- Top plate of a drone's centre frame: ties six arms together and carries electronics. 100 a year.
- Datum: drone's centre, x forward. Arms at 30°, 90° … 330°.
- Below: tube clamps 105 and 158 mm out on each arm, with M5 threads 12 mm either side of its axis. Screw heads stand on their tops: 8.5 mm wide, 22.5 mm either side; 7 mm wide on the axis at 105.
- Also below: six posts, M4, 146 mm out at 0°, 60° …
- Above: four rubber mounts, M4, at (±52, ±37); taped modules at x = ±116.
- Leads rise near the middle from (0, 24) and (±12, −25), at x = 85, and about 88 mm out at 60°, 120°, 240° and 300°.
- A hood leaves 161 mm to its flats, 176 mm to its corners.
- Load: 200 N upward on each arm, 1,000 mm out. The lower plate lies 50.5 mm beneath.

The arms bend the two plates as a pair. Across any line between arms, three of them give 200 N × (1,000 + 500 + 500) mm = 400 N m, which is 7.9 kN in each plate.

I cut the plate by laser from 2.5 mm 7075-T6. Its outline is a hexagon, 159 mm to the flats with 55 mm corner radii, so it clears the hood all round. A 70 × 150 mm opening in the middle passes the board's leads. Four windows of 56 × 40 mm and a shorter one at the front pass the others. The narrowest cut runs through two opposite windows and leaves 166 mm² of metal, so the stress is 48 MPa against a yield near 500.

The clamps' screw heads need holes of their own, 9.5 and 8 mm, or the plate would not lie flat on the clamps. All remaining holes are plain clearance for M5 and M4, so the laser finishes the outline and every hole in one set-up.

The model, in FreeCAD:

```python
"""Upper plate."""

import math

import FreeCAD as App
import Part
from FreeCAD import Vector

CLEAR = {3: 3.4, 4: 4.5, 5: 5.5, 6: 6.6}
ARM_ANGLES, FACE_ANGLES = range(30, 360, 60), range(0, 360, 60)
PLATE_T = 2.5
PLATE_FLAT = 159
PLATE_CORNER = 55
CLAMP_AT = (105, 158)
ROOT_BOLT = 22.5
DECK_BOLT, ROOT_HEAD_HOLE, PIN_HEAD_HOLE = 12, 9.5, 8  # the upper plate has screws of its own, and clears the heads on the caps
WINDOW_AT, WINDOW_L, WINDOW_W, FRONT_WINDOW = 104, 56, 40, (85, 20)  # the front one is shorter: its middle and length
BUFFERS = [Vector(x, y, 0) for x in (-52, 52) for y in (-37, 37)]
POST_SCREW = 146


def round_corners(prism, radius):
    return prism.makeFillet(radius, [e for e in prism.Edges if e.BoundBox.ZLength > PLATE_T / 2])


def hexagon(flat, corner):
    points = [polar(flat / math.cos(math.radians(30)), a) for a in ARM_ANGLES]
    face = Part.Face(Part.makePolygon(points + points[:1]))
    return round_corners(face.extrude(Vector(0, 0, PLATE_T)), corner)


def window(x, length, width, corner):
    box = Part.makeBox(length, width, PLATE_T, Vector(x - length / 2, -width / 2, 0))
    return round_corners(box, corner)


def polar(r, angle, across=0):
    return App.Rotation(Vector(0, 0, 1), angle).multVec(Vector(r, across, 0))


ROOT_BOLTS = [polar(r, a, y) for a in ARM_ANGLES for r in CLAMP_AT for y in (-ROOT_BOLT, ROOT_BOLT)]
DECK_BOLTS = [polar(r, a, y) for a in ARM_ANGLES for r in CLAMP_AT for y in (-DECK_BOLT, DECK_BOLT)]
ROOT_PINS = [polar(CLAMP_AT[0], a) for a in ARM_ANGLES]

plate = hexagon(PLATE_FLAT, PLATE_CORNER)

cuts = []
for places, d in ((DECK_BOLTS, CLEAR[5]), (ROOT_BOLTS, ROOT_HEAD_HOLE), (ROOT_PINS, PIN_HEAD_HOLE), (BUFFERS + [polar(POST_SCREW, a) for a in FACE_ANGLES], CLEAR[4])):
    cuts += [Part.makeCylinder(d / 2, PLATE_T, p) for p in places]
side_window = window(WINDOW_AT, WINDOW_L, WINDOW_W, 12)
cuts += [side_window.rotated(Vector(0, 0, 0), Vector(0, 0, 1), a) for a in FACE_ANGLES if a % 180]  # modules lie at the front and rear
cuts.append(window(FRONT_WINDOW[0], FRONT_WINDOW[1], WINDOW_W, 5))
cuts.append(window(0, 70, 150, 30))  # the plugs of the power board are reached through it

result = plate.cut(cuts)
Part.show(result)
```
